A bench-test prosthetic foot stands on small round contacts that measure its load. This pad covers the sensor leads under the heel. Dimensions run from the ankle axis: x forward, y to each side.

- It is bonded to the flat sole, 3 mm above the ground.
- It must stay at least 1.5 mm off the ground, so that no load passes through it.
- Two contacts stand at x = -43, y = ±25, in raised rims 22.4 mm across. The pad may not touch the rims.
- Beside each rim a lead slot opens in the sole, from x = -47.5 to -38.5 and from 9 to 14 mm off the middle. Cover it as far as the rim allows.
- The flat sole reaches back to x = -53, and 45 mm to each side between x = -30 and -6.
- Indoor, dry use; five a year.

The pad carries nothing, so it only has to be thin, soft and easy to bond. I cut it from 1 mm rubber sheet by laser, which leaves 2 mm to the ground. A flat outline needs no tool at five a year.

The outline is a T. Its stem is 26 mm wide and runs between the two rims, from x = -51 to -35. Each rim's inner edge lies at 25 - 11.2 = 13.8 mm, so the stem clears it by 0.8 mm and covers the lead slot but for its last millimetre. Ahead of the rims the pad widens to 86 mm at x = -30, 1.8 mm in front of them, and to 88 mm at x = -6. All corners have a 3 mm radius.

The part in OpenSCAD (millimetres):

```openscad
// Heel pad.

$fn = 96;

PAD_T = 1;
HEEL_PAD = [[-51, 13], [-35, 13], [-30, 18], [-30, 43], [-6, 44]];

// An outline that is symmetric about the x axis, from its left half.
function both(half) = concat(
    half,
    [for (i = [len(half) - 1 : -1 : 0]) if (half[i][1] != 0) [half[i][0], -half[i][1]]]
);

// Rounds the outer corners first, then the inner ones.
module outline(points, radius) {
    offset(r = -radius) offset(delta = radius)
        offset(r = radius) offset(delta = -radius)
            polygon(points);
}

linear_extrude(height = PAD_T)
    outline(both(HEEL_PAD), radius = 3);
```
